On the inner face of each of a wall light's two steel ears, over a 10.3 mm hole, a fixed journal is needed for a bearing of 15 mm bore; it is held by an M10 x 1 thread, either a lamp tube passing right through it or a screw reaching 6.5 mm in from that face, tightened by hand tools with up to 3 N m. From the ear's inner face, the cord-end journal carries 4.3 mm of bearing flange, cap, washer and shim, then a wave washer 22 mm across that gives its 35 N at a height of 0.9 mm and needs backing all round. At the other end there is no spring, but the part must stop a 24 mm washer of 17.4 mm bore under a 20 N axial pull; it works indoors, and one piece should suit both ends, at 40,000 a year.

The spring's working height fixes the journal: 4.3 + 0.9 = 5.2 mm from the ear to the shoulder. Its diameter is 14.8 mm, 0.1 mm clear of the bearing all round.

The shoulder is a hexagon, 22 mm across flats and 4 mm thick. Its flats just reach the wave washer's rim, so the spring is backed all round, and the same faces take a spanner. At the springless end the hexagon catches the 24 mm washer.

The M10 x 1 thread runs through the full 9.2 mm, so the piece takes either the tube or the screw. The journal's end seats on the ear over about 70 mm².

The shape is that of a nut with a collar and has no undercut, so at 40,000 a year it is cold formed in C10C steel, pierced, tapped and zinc plated. A 0.4 mm lead-in helps it into the bearing.

The part in CadQuery (millimetres):

```python
"""Pivot bush. The journal's end seats on an ear at z = 0; the hexagon backs the wave washer."""

import cadquery as cq

BRACKET_T = 1.5
CAP_T = 0.8
THREAD_D = 10
JOURNAL_D, LEAD_IN = 14.8, 0.4  # takes washers for a 15 mm shaft
FLANGE_T = 1  # the bearing's flange parts cap and ear
WASHER_T = 2
SHIM_T = 0.5
WAVE_H = 0.9
HEX_AF, HEX_T = 22, 4  # the bush's head
EDGE = 0.3  # broken edges
CAP_AT = BRACKET_T + FLANGE_T  # places are measured inward from an ear's outer face
SHIM_AT = CAP_AT + CAP_T + WASHER_T
HEX_AT = SHIM_AT + SHIM_T + WAVE_H
JOURNAL_L = HEX_AT - BRACKET_T  # sets the squeeze on the wave washer

hexagon = (
    cq.Workplane("XY")
    .polygon(6, HEX_AF, circumscribed=True)
    .extrude(JOURNAL_L + HEX_T)
    .rotate((0, 0, 0), (0, 0, 1), 30)
)
journal = (
    cq.Workplane("XY")
    .circle(JOURNAL_D / 2)
    .extrude(JOURNAL_L)
    .faces("<Z")
    .edges()
    .chamfer(LEAD_IN)
)

result = (
    cq.Workplane("XY", origin=(0, 0, JOURNAL_L))
    .cylinder(HEX_T, HEX_AF / 3**0.5, centered=(True, True, False))
    .edges("%CIRCLE")
    .chamfer(2 * EDGE)
    .intersect(hexagon)
    .union(journal)
    .faces("<Z")
    .workplane(origin=(0, 0, 0))
    .hole(THREAD_D)
)
```
